Inside each sealed motor cover of our robot a fan moves air over the motor and back. This plate holds the fan and closes the end of its air duct. 900 a year, in dry air.

Datum: motor axis, y up, x to the right as seen from the fan's side.
- The cover's inside is 147 × 175 mm, centred on (2.5, 16.5). It slides on over you, and the rim in its mouth leaves only 138 × 166 mm, with corners of 8 mm radius.
- Four M6 tie rods end at your inner face, at x = -59.5 and 64.5, y = -59.5 and 92.5.
- The motor is 100 mm square. Its back is 23.9 mm from your inner face.
- The duct, a hood 105 mm wide outside, ends on your inner face, from y = -10 to 89, and is open below.
- The fan is 80 × 80 × 25 mm, with M4 screws on a 71.5 mm square. It sits on your outer face and blows into the duct. Its lead comes through at (-35, 70).

Return air must get past you to the fan's back.

Air has to pass this plate twice: through the fan, and back round it. So I make it a panel on two legs. The panel carries the fan at (0, 45), over a 76 mm bore that lies within the duct. The legs reach down to the lower tie rods, and the 106 mm between them is open for the return air.

Left like that, air would turn straight back under the hood, through the gap behind the motor. A lip 100 mm wide therefore bends inward at y = -10 and reaches 22.9 mm, to 1 mm off the motor's back.

It is 3.04 mm 304, laser cut with one bend, and thick enough to tap M4 for the fan screws, which saves nuts behind the plate. The duct is welded to it, so the two come out as one.

The panel and legs measure 136 × 164 mm over all, so the cover's rim passes them with 1 mm to spare on each side. Once the cover is on, the edge stays 5.5 mm clear of its inside. A 7 mm slot across the bore leaves a notch on each side of it; the one at (-35, 70) passes the lead.

The model, in OpenSCAD:

```openscad
// Fan plate. Closes the duct's end; its lip reaches the motor's back, so that no air turns straight round the fan.

$fn = 96;

SHEET_T = 3.04;
STUD_CLEARANCE = 6.6;
SEAT_X = 42;
LEG_HALF = 72.5;
CORNER_R = 14;
COVER_W = 150;
COVER_H = 178;
COVER_END_X = 497;
COVER_CENTRE = [COVER_W / 2 - LEG_HALF, COVER_H / 2 - LEG_HALF];
TIE_INSET = 13;
TIES = [for (i = [-1, 1], j = [-1, 1])
    COVER_CENTRE + [i * (COVER_W / 2 - TIE_INSET), j * (COVER_H / 2 - TIE_INSET)]];
SPACER_L = 45;
FAN_PLATE_X = COVER_END_X - 2 * SHEET_T - SPACER_L;
FAN_HOLES = 71.5;
FAN_BORE = 76;
FAN_SCREW = 4;
FAN_AT = [0, 45];
FAN_LEAD_AT = [-35, 70];
FAN_LEAD_SLOT = 7;
FAN_PLATE_INSET = 7;
FAN_PLATE_SCREWS = [for (i = [-1, 1], j = [-1, 1]) FAN_AT + [i, j] * FAN_HOLES / 2];
GEAR_LENGTH = 76;
GEAR_ADAPTER_T = 28;
MOTOR_FLANGE = 100;
MOTOR_LENGTH = 276;
DUCT_FLOOR = -10;
DUCT_GAP = 1;
FAN_LIP = FAN_PLATE_X - SEAT_X - GEAR_LENGTH - GEAR_ADAPTER_T - MOTOR_LENGTH - DUCT_GAP;
FAN_LIP_FROM = DUCT_FLOOR + 2 * SHEET_T;
FAN_LIP_W = MOTOR_FLANGE;

eps = 0.01;

function arc(centre, r, from, to, steps = 24) =
    [for (i = [0 : steps])
        let (a = from + (to - from) * i / steps)
        centre + r * [cos(a), sin(a)]];

module cover_outline(inside = 0) {
    r = CORNER_R - inside;
    translate(COVER_CENTRE)
        offset(r = r)
            square([COVER_W - 2 * (inside + r), COVER_H - 2 * (inside + r)], center = true);
}

// A panel on two legs, with its lip as far down as y = end; between the legs the air passes to the fan's back.
module fan_plate_sketch(end) {
    top = FAN_LIP_FROM + SHEET_T;
    lead = FAN_LEAD_AT - FAN_AT;
    notch_w = FAN_LIP_W + 2 * SHEET_T;

    difference() {
        union() {
            difference() {
                cover_outline(FAN_PLATE_INSET);
                translate([-notch_w / 2, top - COVER_H])
                    square([notch_w, COVER_H]);
            }
            translate([-FAN_LIP_W / 2, end])
                square([FAN_LIP_W, top - end + eps]);
        }
        translate(FAN_AT) {
            circle(d = FAN_BORE);
            hull()
                for (side = [-1, 1])
                    translate(side * lead)
                        circle(d = FAN_LEAD_SLOT);
        }
        for (p = TIES)
            translate(p)
                circle(d = STUD_CLEARANCE);
        for (p = FAN_PLATE_SCREWS)
            translate(p)
                circle(d = FAN_SCREW);
    }
}

// The section of the bent lip, y to the right and z up.
module lip_section() {
    bend = [FAN_LIP_FROM, -SHEET_T];
    polygon(concat(
        [[FAN_LIP_FROM + 1, SHEET_T]],
        arc(bend, 2 * SHEET_T, 90, 180),
        [[DUCT_FLOOR, -FAN_LIP], [DUCT_FLOOR + SHEET_T, -FAN_LIP]],
        arc(bend, SHEET_T, 180, 90),
        [[FAN_LIP_FROM + 1, 0]]
    ));
}

union() {
    linear_extrude(SHEET_T)
        fan_plate_sketch(FAN_LIP_FROM);
    rotate([90, 0, 90])
        linear_extrude(FAN_LIP_W, center = true)
            lip_section();
}
```
